Please design the piece that closes the lower end of a robot forearm and carries it on its roll bearing. The datum is the roll axis, with z up from the bench.

- **Bearing:** 40 × 52 × 7, top face at z = 11. The fixed foot also ends there. A retainer ring clamps the inner race from below with four M2 screws on a 32.4 mm circle, and reaches up into the bore to z = 6.2.
- **Roll servo:** stands at z = 13.6, x ±12.35, y −10.1 to 35.1, with M2 holes at (±10.25, 8.3). Its 20 mm horn hangs below, on a fixed 23.2 mm boss that ends at z = 9.6.
- **Forearm frame:** sits at z = 17.6, with M3 threads at (±30.5, ±4.8).
- **Skin:** 76 mm across, nearly round.
- **Circuit board:** underside at z = 48.6, M2 holes at (±22.5, 17).
- **Cover screws, M2 (x, z):** (±22.5, 30) on y = 21; (−7.5, 42) and (−16, 50) on y = −21.

It sees 2.6 N m of bending and 2.9 N m of roll torque at stall, beside a servo whose load is eased at 55 °C and which lets go by itself at 65 °C. We need 20 a year.

The flange is loaded all the time next to a servo that may reach 65 °C, where PLA is already soft, so it is printed in PETG, which softens near 80 °C.

A 39.8 mm spigot enters the bearing, and a shoulder at z = 11 meets only the inner race. The plate starts at z = 11.6, which leaves 0.6 mm over the fixed foot. Bending puts less than 1 MPa on the spigot, so it can be printed spigot down with its layers across the axis.

The servo stands in a pocket with 0.25 mm of room a side, on a 2 mm floor, between two 2.4 mm cheeks. A 21 mm opening lets the horn through. The frame's screw heads sink in from below and bear on 2.8 mm of plate.

Two posts behind carry the board on top and take the back cover's screws in their faces. Two tapered posts in front take the other cover. All rise from the plate, so they print upright. Supports carry the rim, and a drill clears them from the screw recesses.

The model, in CadQuery:

```python
"""Base flange."""

import math
import cadquery as cq

SIDES = (1, -1)  # +x and -x, or back (+y) and front (-y)
FAR = 200  # beyond any piece
PLAY = 0.3  # between printed faces that move
POCKET = 0.25  # round a servo, a side
SLIP = 0.2
M2_PILOT = 1.6
M2_CLEAR = 2.2
M2_SINK = 4.2
M3_CLEAR = 3.4
M3_SINK = 6.2
ROLL_BEARING_BORE, ROLL_BEARING_RACE = 40, 44  # race: outside of the inner ring
ROLL_L = 45.2
ROLL_W = 24.7
ROLL_SHAFT = 10.1
ROLL_HOLES = [(side * 10.25, 8.3) for side in SIDES]
ROLL_HORN = 20
FOOT_H = 11
FOOT_BOSS = 11.6
SPIGOT_LOW, FLANGE_LOW, ROLL_SEAT, FRAME_SCREW_SEAT, FLANGE_TOP = 6.6, 11.6, 13.6, 14.8, 17.6  # in whole layers
RETAINER_SEAT = 4.2
RETAINER_CIRCLE = 32.4
COVER_TOP = 158
FOREARM = [  # z, x from and to, y from and to, fullness behind and in front, widest line
    (FLANGE_LOW, -38, 38, -38, 38.6, (2.3, 2), 0),
    (20, -37.5, 37.5, -37, 38.6, (2.35, 2), 0),
    (33, -36, 36, -34.5, 38.6, (2.45, 2.1), 0),
    (47, -34, 34, -31, 38.6, (2.6, 2.5), 0),
    (62, -32.6, 32.6, -28, 35.5, (3.2, 3.6), 0),
    (79, -32.2, 32.2, -26.5, 31.5, (4.4, 5), 0),
    (96, -32.2, 32.2, -26.2, 30.2, (5.2, 5.2), 0),
    (136, -32.2, 32.2, -26.2, 29.4, (5.2, 5.2), 0),
    (150, -31.2, 31.2, -23.2, 25, (4.6, 4.6), 0),
    (COVER_TOP, -30, 30, -19.5, 19.5, (5, 5), 0),
]
FRAME_SCREWS = [(sx * 30.5, sy * 4.8) for sx in SIDES for sy in SIDES]
FRONT_SCREWS = [(-7.5, 42), (-16, 50)]
BACK_SCREWS = [(side * 22.5, 30) for side in SIDES]
POST_FACE = 21  # where the covers' lower bosses meet the flange's posts
ADAPTER_AT = (0, 17.5, 48.6)
ADAPTER_HOLES = [(side * 22.5, -0.5) for side in SIDES]


def pegs(points, d, z0, z1):
    """Upright cylinders at the points, from z0 to z1."""
    return cq.Workplane("XY", origin=(0, 0, z0)).pushPoints(points).circle(d / 2).extrude(z1 - z0)


def section(z, x0, x1, y0, y1, n, mid):
    """The outline across Z at z: x0 to x1 wide at mid, y0 to y1 deep. n: 2 an ellipse, 6 nearly square; (behind, in front)."""
    x, half, edges = (x0 + x1) / 2, (x1 - x0) / 2, []
    for high, power in zip((y1 - mid, y0 - mid), n):
        turns = [k * math.pi / 400 for k in range(401)]
        rise = [abs(math.sin(t)) ** (2 / power) if 0 < k < 400 else 0 for k, t in enumerate(turns)]
        fine = [
            cq.Vector(x + half * math.copysign(abs(math.cos(t)) ** (2 / power), math.cos(t)), mid + high * r, z)
            for t, r in zip(turns, rise)
        ]
        run = [0]
        for a, b in zip(fine, fine[1:]):
            run.append(run[-1] + (b - a).Length)
        points, i = [fine[0]], 0
        for k in range(1, 12):
            s = run[-1] * k / 12
            while run[i + 1] <= s:
                i += 1
            points.append(fine[i] + (fine[i + 1] - fine[i]) * ((s - run[i]) / (run[i + 1] - run[i])))
        points.append(fine[-1])
        ways = [cq.Vector(0, turn * high, 0).normalized() * (run[-1] / 12) for turn in SIDES]
        edges.append(cq.Edge.makeSpline(points, tangents=ways, parameters=list(range(13)), scale=False))
    return cq.Wire.assembleEdges(edges)


def even(rows, count=20):
    """Rows at even steps, on curves that pass through the given ones and never overshoot them."""
    flat = [(*r[:5], *r[5], r[6]) for r in rows]
    steps = [math.hypot(b[0] - a[0], max(abs(v - u) for u, v in zip(a[1:5], b[1:5]))) for a, b in zip(flat, flat[1:])]
    rates = [[(v - u) / h for u, v in zip(a, b)] for a, b, h in zip(flat, flat[1:], steps)]
    slopes = [
        rates[0],
        *([2 * p * q / (p + q) if p * q > 0 else 0 for p, q in zip(a, b)] for a, b in zip(rates, rates[1:])),
        rates[-1],
    ]
    out = []
    for i in range(count):
        s, k = i * sum(steps) / (count - 1), 0
        while k < len(steps) - 1 and s > steps[k]:
            s, k = s - steps[k], k + 1
        t, h = s / steps[k], steps[k]
        r = [
            (1 + 2 * t) * (1 - t) ** 2 * a + t * (1 - t) ** 2 * h * p + t * t * (3 - 2 * t) * b + t * t * (t - 1) * h * q
            for a, b, p, q in zip(flat[k], flat[k + 1], slopes[k], slopes[k + 1])
        ]
        out.append((*r[:5], (r[5], r[6]), r[7]))
    return out


def forearm_skin():
    """A smooth solid through the forearm's rows."""
    return cq.Workplane(obj=cq.Solid.makeLoft([section(*r) for r in even(FOREARM)]))


RETAINER_R = RETAINER_CIRCLE / 2
RETAINER_SCREWS = [(RETAINER_R, 0), (0, RETAINER_R), (-RETAINER_R, 0), (0, -RETAINER_R)]
SPIGOT_R, SPIGOT_IN, RACE_R = (ROLL_BEARING_BORE - SLIP) / 2, FOOT_BOSS + 2 * PLAY, ROLL_BEARING_RACE / 2 - 0.2


def make_base_flange():
    """Closes the forearm's end, and carries the roll servo and the adapter board."""
    flange = forearm_skin().intersect(
        cq.Workplane("XY").box(2 * FAR, 2 * FAR, FLANGE_TOP, centered=(True, True, False))
    )
    spigot = (
        cq.Workplane("XZ")
        .polyline([
            (SPIGOT_IN, SPIGOT_LOW),
            (SPIGOT_R - 0.6, SPIGOT_LOW),
            (SPIGOT_R, SPIGOT_LOW + 0.6),
            (SPIGOT_R, FOOT_H),
            (RACE_R, FOOT_H),
            (RACE_R, FLANGE_LOW + 1),
            (SPIGOT_IN, FLANGE_LOW + 1),
        ])
        .close()
        .revolve(360, (0, 0, 0), (0, 1, 0))
    )
    flange = flange.union(spigot)

    half = ROLL_W / 2 + POCKET
    walls = (
        cq.Workplane("XY", origin=(0, 0, FLANGE_TOP))
        .pushPoints([(side * (half + 1.2), 9) for side in SIDES])
        .rect(2.4, 34)
        .extrude(28 - FLANGE_TOP)
    )
    flange = flange.union(walls)

    adapter_screws = [(x, y + ADAPTER_AT[1]) for x, y in ADAPTER_HOLES]
    for (x, y), (_, z) in zip(adapter_screws, BACK_SCREWS):
        post = (
            cq.Workplane("XY", origin=(x, (y - 4 + POST_FACE) / 2, FLANGE_TOP))
            .rect(6, POST_FACE - y + 4)
            .extrude(ADAPTER_AT[2] - 3 - FLANGE_TOP)
            .edges("|Z")
            .fillet(1)
        )
        flange = flange.union(post).union(pegs([(x, y)], 5, z, ADAPTER_AT[2]))
    flange = flange.cut(pegs(adapter_screws, M2_PILOT, ADAPTER_AT[2] - 6, ADAPTER_AT[2]))
    flange = flange.cut(
        cq.Workplane("XZ", origin=(0, POST_FACE, 0)).pushPoints(BACK_SCREWS).circle(M2_PILOT / 2).extrude(5.5)
    )

    for x, z in FRONT_SCREWS:
        post = (
            cq.Workplane("YZ", origin=(x - 3, 0, 0))
            .polyline([
                (-POST_FACE, FLANGE_TOP),
                (-POST_FACE + 10, FLANGE_TOP),
                (-POST_FACE + 6, z + 3),
                (-POST_FACE, z + 3),
            ])
            .close()
            .extrude(6)
        )
        flange = flange.union(post)
    flange = flange.cut(
        cq.Workplane("XZ").pushPoints(FRONT_SCREWS).circle(M2_PILOT / 2).extrude(POST_FACE)
    )

    servo = (
        cq.Workplane("XY", origin=(0, ROLL_L / 2 - ROLL_SHAFT, ROLL_SEAT))
        .rect(2 * half, ROLL_L + 2 * POCKET)
        .extrude(30 - ROLL_SEAT)
        .edges("|Z")
        .fillet(2.4)
    )
    flange = flange.cut(servo)
    flange = flange.cut(pegs([(0, 0)], ROLL_HORN + 1, 0, FLANGE_TOP))
    flange = flange.cut(pegs(ROLL_HOLES, M2_CLEAR, FLANGE_LOW, ROLL_SEAT))
    flange = flange.cut(pegs(ROLL_HOLES, M2_SINK, 0, FLANGE_LOW))
    flange = flange.cut(pegs(RETAINER_SCREWS, M2_PILOT, RETAINER_SEAT, ROLL_SEAT))
    flange = flange.cut(pegs(FRAME_SCREWS, M3_CLEAR, FLANGE_LOW, FLANGE_TOP))
    flange = flange.cut(pegs(FRAME_SCREWS, M3_SINK, FLANGE_LOW, FRAME_SCREW_SEAT))
    return flange


result = make_base_flange()
```
